- Keeps the dust and dirt that a castor throws up away from the live electrics around it, in a small indoor vehicle.
- Datum: the castor's swivel axis, heights from the deck.
- Castor: top plate 60 x 60, bolted up against a flat steel seat at 70 mm. It must go in and out from below with the cup in place. Its 50 mm wheel trails by 23 mm, sweeps a circle of 97 mm and reaches 50 mm high.
- Seat: 2 or 3 mm thick, with 3.9 mm holes at (10, 35.5) and (-10, -35.5) mm, reached from above.
- Floor plate between 10 and 14 mm: opening 106 mm round, or 106 x 109 mm where the castor rides on a sprung arm and sways 1.8 mm. The arm turns 3° each way about a pin along x, at y = 72 mm and 44 mm high.
- No load but its own weight and grit.
- 4,000 a year.

The castor has to pass through, so the cup is a dome for the wheel's sweep with a square neck up to the seat. The neck is 61.5 mm wide at the top, which lets the 60 mm plate through. The dome is 101 mm inside at the rim. That leaves nearly 2 mm around the wheel, and its roof at 53 mm leaves 3 mm above.

At 4,000 a year a mould pays. I use flame-retardant PC-ABS, as live parts are close by, with a 1.5 mm wall. Dome, neck and bosses narrow upward at 1°, so the tool opens without a slide.

Two bosses beside the neck take tapping screws from above. Their pilot holes stop at 53.5 mm and don't break into the dome. The rim is 104 mm across, so it hangs in the round opening with 1 mm of play. It reaches down to 7 mm, 3 mm below the floor plate, because of the sprung arm: at full bump the rim's far side, 124 mm from the pin, rises 6.5 mm to 13.5 mm, and stays 0.5 mm inside the plate. A rim level with the plate's underside would rise to 16.5 mm. That is 2.5 mm above the plate, and grit could fly out toward the electrics. At full droop the rim still clears the deck by 0.5 mm. Where neck and dome meet, radii of 1 mm outside and 2.5 mm inside keep the wall even.

CAD program (build123d, mm):

```python
"""Castor cup. The castor's axis is the z axis."""

import math
from build123d import *

CUP_RIM_Z = 7  # below the chassis, so that the rim stays in its opening when the sprung arm is at full bump
DRAFT = 1
CASTOR_H = 70
CUP_D, CUP_WALL, CUP_ROOF_Z, CUP_SHOULDER_R = 101, 1.5, 53, 24  # inside; a cup shuts each castor off from the electrics, and its rim hangs in the chassis' opening
CUP_NECK, CUP_NECK_R, CUP_BLEND_R = 61.5, 5.5, 1  # the castor's plate passes through the neck, which blends into the dome
CUP_FIX = [(10, 35.5), (-10, -35.5)]
CUP_BOSS_D = 7
CUP_PILOT = (2.95, 2.65, 16.5)
DOWN = (Align.CENTER, Align.CENTER, Align.MAX)


def lean(z):
    """How far the drafted wall has come in at height z."""
    return (z - CUP_RIM_Z) * math.tan(math.radians(DRAFT))


def castor_room(more, blend=0.0):
    """The hollow of a castor cup, wider by more all round: a dome for the wheel's sweep, and a neck up to the castor's seat."""
    with BuildPart() as room:
        with BuildSketch(Plane.XY.offset(CUP_RIM_Z).rotated((0, 0, 20))):  # the circle starts off the neck's axes
            Circle(CUP_D / 2 + more)
        extrude(amount=CUP_ROOF_Z + more - CUP_RIM_Z, taper=DRAFT)
        fillet(room.edges().group_by(Axis.Z)[-1], CUP_SHOULDER_R + more)
        with BuildSketch(Plane.XY.offset(CUP_RIM_Z)):
            side = CUP_NECK + 2 * (more + lean(CASTOR_H))
            RectangleRounded(side, side, CUP_NECK_R + more + lean(CASTOR_H))
        extrude(amount=CASTOR_H - CUP_RIM_Z, taper=DRAFT)
        if blend:
            fillet(room.edges(Select.NEW), blend)
    return room.part


with BuildPart() as cup:
    add(castor_room(CUP_WALL, CUP_BLEND_R))
    with Locations(*[(x, y, CASTOR_H) for x, y in CUP_FIX]):
        Cone(CUP_BOSS_D / 2 + lean(CASTOR_H), CUP_BOSS_D / 2, CASTOR_H - CUP_RIM_Z, align=DOWN)
        Cone(CUP_PILOT[1] / 2, CUP_PILOT[0] / 2, CUP_PILOT[2], align=DOWN, mode=Mode.SUBTRACT)
    add(castor_room(0, CUP_BLEND_R + CUP_WALL), mode=Mode.SUBTRACT)

result = cup.part
```
